The camera head of a mine robot tilts on a 12 mm shaft that passes through an upright neck tube, 34 mm outside. On each side a 6001 ball bearing sits in the head's frame, with its inner face 20 mm from the neck's axis. Its inner ring is 17.1 mm outside and stands still with the neck; the outer ring and the frame turn.

We need the part that keeps the inner ring at its distance from the neck, so that the head cannot shift sideways. It is dropped in place before the shaft is pressed through. Loads are only knocks on a head of a few kilograms. It gets damp. Each robot has two, so 100 a year.

The gap decides the length: 20 - 17 = 3 mm. What remains is a small ring, turned from stainless 304 bar in two set-ups.

The outside is 17 mm, just under the inner ring's 17.1 mm, so the ring is backed fully and nothing rubs on the seal or the turning frame. The neck is round, so the flat face touches it along short lines above and below the shaft. A larger diameter helps there, which is another reason to use all that the inner ring allows.

The bore is 12.2 mm. The shaft slides through without pushing the spacer along. Edges are broken by only 0.2 mm, because the wall is 2.4 mm and the faces do the work.

CAD program (build123d, mm):

```python
"""Tilt spacer."""

from functools import cache
from math import dist
from build123d import *

def tube_section(outer, bore, length, edge=0.5):
    return [(bore / 2, 0, edge), (outer / 2, 0, edge), (outer / 2, length, edge), (bore / 2, length, edge)]


NECK_D = 34
CHEEK_X = 20
TILT_SPACER = tube_section(17, 12.2, CHEEK_X - NECK_D / 2, 0.2)


def chamfered(section):
    points = []
    for k, p in enumerate(section):
        if len(p) == 2:
            points.append(p)
            continue
        for q in (section[k - 1], section[(k + 1) % len(section)]):
            share = p[2] / dist(p[:2], q[:2])
            points.append((p[0] + (q[0] - p[0]) * share, p[1] + (q[1] - p[1]) * share))
    return points


def turned(section):
    """The half section of a turned piece, with its chamfers."""
    return Face(Wire.make_polygon([(r, 0, z) for r, z in chamfered(section)]))


def spin(section, mode=Mode.ADD):
    revolve(turned(section), Axis.Z, mode=mode)


@cache
def lathe_piece(section):
    with BuildPart() as piece:
        spin(section)
    return piece.part


section = TILT_SPACER

result = lathe_piece(tuple(section))
```
